The magnetic core of a 50 Hz three-phase transformer is open at the top until its coils are on. This part then closes it; 500 a year.

- Three limbs, 380 apart. Their section steps through widths of 170, 160, 150, 120 and 80 at depths of 94, 128, 144, 170 and 184.
- Outer limbs end at 45°, the middle one in a 90° point; their layers end alternately 5 mm long and short.
- Flux comes from 10.04 V a turn. Keep it below 1.7 T in general and 1.9 T locally.
- Two flat clamps press on the 184 mm depth. Two studs in 13 mm sleeves pass through at 190 each side of the middle.
- An earth strap, 30 x 0.5, goes 40 mm into the top edge, 210 from the middle and 78 from mid-depth.
- Low idle loss, in hot oil.

Low loss at 50 Hz calls for thin grain-oriented sheet, 0.27 mm, with its grain along the yoke. The strips are slit, punched and sheared, then laced in one by one, since a solid block could not enter the limbs' alternating ends.

The section repeats the limbs' steps, so flux passes straight across in each layer. Net area is 269 cm²: 10.04 / (4.44 x 50 x 0.0269) = 1.68 T. Ends are mitred at 45° and a V notch takes the middle limb. Two strip lengths and two notch depths shift every joint by 5 mm either way, so each gap is bridged by its neighbours.

The stud holes are 14 mm, just over the sleeves. They take 9% of the section, and flux beside them rises to 1.85 T.

The earth strap needs no hole. Two sheets part by 0.5 mm where the strips are 120 wide, and the clamps squeeze it there.

The model, in CadQuery:

```python
"""Top yoke. It is fitted turned over about x. Two of its sheets part for the earth strap, which the clamps then squeeze between them."""

import cadquery as cq

SIDES = (-1, 1)
LIMB_PITCH = 380
PACKETS = ((170, 47), (160, 64), (150, 72), (120, 85), (80, 92))  # strip width, half the stack
CORE_W, CORE_Y = PACKETS[0][0], PACKETS[-1][1]
CORE_LAP, BOOK_T = 5, 8  # the joints change sides every two sheets, and are drawn in books of thirty
BOOK_YS = range(-CORE_Y, CORE_Y, BOOK_T)
YOKE_STUD_X = LIMB_PITCH / 2
YOKE_HOLE = 14
STRAP_X = 210
STRAP_Y = 78
STRAP_W = 30
STRAP_T = 0.5
STRAP_Z = PACKETS[-2][0] / 2 - 40  # its tip, above the yoke's middle


def stacked(length, offcuts):
    """Packets of strips between two corners of the core. offcuts(lap) outlines what the shear takes off; lap changes sign from book to book."""
    stack = cq.Workplane("XZ")
    for width, depth in PACKETS:
        stack = stack.union(cq.Workplane("XY").box(length + width, 2 * depth, width))
    for k, side in enumerate(SIDES):
        for y in BOOK_YS[k::2]:
            book = cq.Workplane("XZ", origin=(0, -y, 0))
            for corners in offcuts(side * CORE_LAP):
                book = book.polyline(corners).close()
            stack = stack.cut(book.extrude(BOOK_T))
    return stack


def mitre(at):
    """What a cut at 45 degrees takes off a strip's end, as (along, across)."""
    return [(at + CORE_W, -CORE_W), (at + CORE_W, CORE_W), (at - CORE_W, CORE_W)]


def make_yoke():
    def offcuts(lap):
        ends = [[(side * x, z) for x, z in mitre(LIMB_PITCH + lap)] for side in SIDES]
        return [*ends, [(0, lap), (CORE_W, CORE_W + lap), (-CORE_W, CORE_W + lap)]]

    holes = (
        cq.Workplane("XZ")
        .pushPoints([(side * YOKE_STUD_X, 0) for side in SIDES])
        .circle(YOKE_HOLE / 2)
        .extrude(CORE_Y, both=True)
    )
    return stacked(2 * LIMB_PITCH, offcuts).cut(holes)


strap = (
    cq.Workplane("XY")
    .box(STRAP_W, STRAP_T, CORE_W, centered=(True, False, False))
    .translate((STRAP_X, -STRAP_Y, -STRAP_Z - CORE_W))
)

result = make_yoke().cut(strap)
```
